One plate ties a UAV's engine, generator and belt pulley together and hangs them on four rubber mounts; six are needed a year. From the pulley axle's centre (x to port, z up, in mm), the axle's pilot is 20 mm, the M8 mounts are at x = ±140 with z = 120 and -170, the 23 kg single-cylinder engine has a 60 mm pilot and four M8 on a 165.1 mm circle about (0, -112), the 2 kg generator has four M6 on a 70 mm circle about (-122, 35) with a 20 mm shaft boss, a servo needs two M3 at (114, -70) and (154, -70), and an exhaust stay two M6 at (130, -120) and (150, -120). The toothed belt from the crank pulls with 520 N, the generator has a vee belt, and both must be tightened here.

The plate's main duty is to keep three shafts parallel while belts pull on them. I use 6.35 mm 7075-T6, laser cut, so every hole comes from one setting, and none is tapped.

The axle's hole is round and fixed. The engine slides toward or away from it: its pilot and its four screws have slots with 3 mm of travel, enough for a belt that hardly stretches. The generator's slots have 10 mm, along the line between its shaft and the crank, because a vee belt beds in.

The exhaust stay has upright slots too, 6.6 mm wide with 3 mm of travel. Its pipe is bolted to the engine and moves with it, up to 1.5 mm up or down from the middle, and in fixed threads the stay's screws would have only 0.3 mm of play that way. They are M6 x 25, with washers and all-metal lock nuts behind the plate, and are loosened whenever the toothed belt is tightened.

The outline is about 330 x 340 mm and reaches just past the mounts. Four windows between the load paths take out some 24,400 mm², or 0.44 kg. Their 14 mm corners keep cracks from starting under a single-cylinder engine's shaking.

The part in build123d (millimetres):

```python
"""Engine plate. Its x is the airframe's and its y is up. Engine and generator slide in slots to tighten their belts."""

import math
from build123d import *

CLEAR = {3: 3.4, 4: 4.5, 5: 5.5, 6: 6.6, 8: 9}
SERVO_SCREWS = (20, 60)
MOUNTS = ((-140, 120), (140, 120), (-140, -170), (140, -170))
ENGINE_PLATE = 6.35
BELT_PITCH = 8
BELT_TEETH = 65
TEETH = (24, 48)
PITCH_LINE = 0.69
PULLEY_D = [n * BELT_PITCH / math.pi - 2 * PITCH_LINE for n in TEETH]
BELT_SPAN = (BELT_TEETH - sum(TEETH) / 2) * BELT_PITCH / 4
CRANK_Z = -(BELT_SPAN + math.sqrt(BELT_SPAN**2 - (PULLEY_D[1] - PULLEY_D[0]) ** 2 / 8))
ENGINE_PCD = 165.1
ENGINE_PILOT = 60
AXLE_PILOT = 20
ENGINE_SLIDE, GENERATOR_SLIDE = 3, 10  # to tighten the belts
GENERATOR_AT = (-122, 35)
GENERATOR_PCD = 70
LEVER_X = 94
LEVER_Z = -70
EXHAUST_PATH = ((66, -140, 130), (205, -140, 130), (205, -140, -120), (205, 50, -120), (325, 50, -120))  # corners of the exhaust pipe (x, y aft, z up); the stay's screws lie at the last one's height
STAY_SCREWS = (130, 150)
PLATE_OUTLINE = ((-160, -190), (-75, -190), (-55, -200), (55, -200), (75, -190), (160, -190), (160, 140), (-160, 140), (-168, 60), (-168, 10))
PLATE_WINDOWS = (((20, 85), (170, 70)), ((95, 0), (90, 60)), ((-110, -85), (60, 100)), ((97, -120), (36, 50)))


def sin(angle):
    return math.sin(math.radians(angle))


def cos(angle):
    return math.cos(math.radians(angle))


def ring_of(count, diameter, start=0):
    return [(diameter / 2 * cos(start + 360 * k / count), diameter / 2 * sin(start + 360 * k / count)) for k in range(count)]


def under(thickness):
    """The lower face of a plate that lies about z = 0."""
    return Plane.XY.offset(-thickness / 2)


def engine_screws():
    return [(x, CRANK_Z + z) for x, z in ring_of(4, ENGINE_PCD, 45)]


def generator_screws():
    return [(GENERATOR_AT[0] + x, GENERATOR_AT[1] + z) for x, z in ring_of(4, GENERATOR_PCD, 45)]


slant = math.degrees(math.atan2(GENERATOR_AT[1] - CRANK_Z, GENERATOR_AT[0]))
with BuildPart() as plate:
    with BuildSketch(under(ENGINE_PLATE)) as face:
        Polygon(*PLATE_OUTLINE, align=None)
        fillet(face.vertices(), 16)
        with Locations(*MOUNTS):
            Circle(CLEAR[8] / 2, mode=Mode.SUBTRACT)
        with Locations(engine_screws()):
            SlotCenterToCenter(ENGINE_SLIDE, CLEAR[8], rotation=90, mode=Mode.SUBTRACT)
        with Locations((0, CRANK_Z)):
            SlotCenterToCenter(ENGINE_SLIDE, ENGINE_PILOT + 0.2, rotation=90, mode=Mode.SUBTRACT)
        with Locations([(x, EXHAUST_PATH[-1][2]) for x in STAY_SCREWS]):  # the exhaust's stay moves with the engine
            SlotCenterToCenter(ENGINE_SLIDE, CLEAR[6], rotation=90, mode=Mode.SUBTRACT)
        Circle(AXLE_PILOT / 2 + 0.1, mode=Mode.SUBTRACT)
        with Locations(generator_screws()):
            SlotCenterToCenter(GENERATOR_SLIDE, CLEAR[6], rotation=slant, mode=Mode.SUBTRACT)
        with Locations(GENERATOR_AT):
            SlotCenterToCenter(GENERATOR_SLIDE, 24, rotation=slant, mode=Mode.SUBTRACT)
        with Locations([(LEVER_X + x, LEVER_Z) for x in SERVO_SCREWS]):
            Circle(CLEAR[3] / 2, mode=Mode.SUBTRACT)
        for centre, size in PLATE_WINDOWS:
            with Locations(centre):
                RectangleRounded(*size, 14, mode=Mode.SUBTRACT)
    extrude(amount=ENGINE_PLATE)

result = plate.part
```
